Each arm of a quadcopter frame holds one motor. One design must serve all four corners. Datum: motor axis, x outward along the arm, y towards the neighbouring arm on the same side.

- Motor: four M3 screws on a 19 mm circle, 7 mm shaft-end clearance.
- Root: gripped between two plates whose edge is at x -136, by M3 screws at (-143.6, 7.1) and (-145.0, -5.1).
- The opposite arm's root meets it on a line that crosses the arm axis at x -161.1, at 55 degrees, running towards -y as x increases.
- A 5.7 mm screw head at (-152.8, 14.7) must stay clear.
- A tie bar is fixed by M3 screws at (-77.9, 10.1) and (-71.2, 10.1).
- Lift is 20 N, with a rise of 2 mm at most; no break at 40 N.
- Mass is 24 g at most.
- The shop cannot cut carbon-fibre or glass-epoxy sheet.
- 8,000 a year.

A flat arm can be turned over, so one outline fits left and right corners. I buy it in, cut to this outline from 6 mm carbon-fibre epoxy sheet with half its fibres along the arm, since the shop cannot cut such sheet.

At the plate edge it is about 14.5 mm wide: 20 × 136 / 87 mm³ = 31 MPa. At 40 N that doubles to 63 MPa, and such sheet bears some 400 MPa in bending, which meets the 40 N case. At 50 GPa the rise is 20 × 136³ / (3 × 50,000 × 250 mm⁴) = 1.3 mm, and 15.2 cm³ at 1.55 g/cm³ is 23.6 g, so both limits are met. The mass has little to spare, so the order caps each arm at 24 g. Phenolic laminate, which the shop could rout, would rise about 8 mm at this thickness and is not fit for flight. Reaching 2 mm in it would take 9.6 mm of thickness and about 34 g, over the mass limit.

The shank tapers to 12 mm near the motor, where the moment is small. The pad widens round the four screws, and a window lightens the tip. The root spreads round its two screws and ends in a flat that sets the arm's angle against its neighbour. A lug on one edge carries the tie bar's screws, so their holes do not cut the shank.

The part in CadQuery (millimetres):

```python
"""Arm. One flat shape serves all four corners; two arms are turned over."""

import math

import cadquery as cq

M3_CLEAR = 3.2
ARM_T = 6  # carbon-fibre epoxy sheet, half its fibres along the arm; bought in ready cut
MID_POST = (36, 10.25)
ARM_NUT = (26.8, 18.5)
MOTOR_X, MOTOR_Y, ARM_ANGLE = 115, 132, 55
MOTOR_CIRCLE, MOTOR_BORE = 19, 8  # standard 19 mm motor base, four M3
ARM_TIP = 26.5
SHANK_ROOT, SHANK_NECK = (-135, 7.2), (-13.5, 6)
MOTOR_PAD = [(*SHANK_NECK, 5), (-8, 10.7, 1.5), (-4.5, 9.6, 2), (-2.5, 7.8, 1.5), (2.5, 7.8, 1.5), (4.5, 9.6, 2), (8, 10.7, 1.5), (10, 8.8, 1.5), (19, 6.3, 32), (ARM_TIP + 0.2, 0, 0.6)]
TIP_WINDOW = [(9.3, 0, 1.3), (13, 3.7, 1.3), (20.2, 1.6, 1.3)]
LUG = [(-84.5, 6.7, 2), (-81.5, 13, 2.5), (-70, 13, 2.5), (-65.5, 6.5, 2)]
ROOT_GAP = 0.05
ROOT = [(42.5, 15.5, 3), (41.5, 6, 3), (38, ROOT_GAP, 1), (29, ROOT_GAP, 1), (21.5, 13, 4), (22.5, 20.7, 3)]
BRACE_Y = 74
BRACE_HOLES = [(62, BRACE_Y), (65.9, 79.4)]


def flip_y(corners):
    return [(x, -y, r) for x, y, r in reversed(corners)]


def whole(half):
    """A half outline and its mirror image about the x axis."""
    return [c for c in half if c[1] or c[2]] + flip_y([c for c in half if c[1]])


def on_arm(x, y):
    """Turns a point measured from the frame's centre, x to the rear and y to the right, into the x and y of the rear right arm."""
    dx, dy = x - MOTOR_X, y - MOTOR_Y
    c, s = math.cos(math.radians(ARM_ANGLE)), math.sin(math.radians(ARM_ANGLE))
    return dx * c + dy * s, dy * c - dx * s


def profile(corners):
    """The closed outline through the corners (x, y, radius), each one rounded."""
    points = [cq.Vector(x, y) for x, y, _ in corners]
    outline = cq.Workplane("XY")
    for i, (x, y, r) in enumerate(corners):
        corner = points[i]
        back = (points[i - 1] - corner).normalized()
        ahead = (points[(i + 1) % len(points)] - corner).normalized()
        half_angle = back.getAngle(ahead) / 2
        reach = r / math.tan(half_angle)
        start = (corner + back * reach).toTuple()[:2]
        middle = (corner + (back + ahead).normalized() * (r / math.sin(half_angle) - r)).toTuple()[:2]
        end = (corner + ahead * reach).toTuple()[:2]
        outline = outline.lineTo(*start) if i else outline.moveTo(*start)
        outline = outline.threePointArc(middle, end)
    return outline.close()


root = [(*on_arm(x, y), r) for x, y, r in ROOT]
arm = (
    profile([*root, (*SHANK_ROOT, 5), *LUG, *whole(MOTOR_PAD)])
    .extrude(ARM_T)
    .cut(profile(whole(TIP_WINDOW)).extrude(ARM_T))
    .faces(">Z")
    .workplane(origin=(0, 0, 0))
    .hole(MOTOR_BORE)
    .polarArray(MOTOR_CIRCLE / 2, 45, 360, 4)
    .hole(M3_CLEAR)
    .pushPoints([on_arm(*hole) for hole in (ARM_NUT, MID_POST, *BRACE_HOLES)])
    .hole(M3_CLEAR)
)

result = arm
```
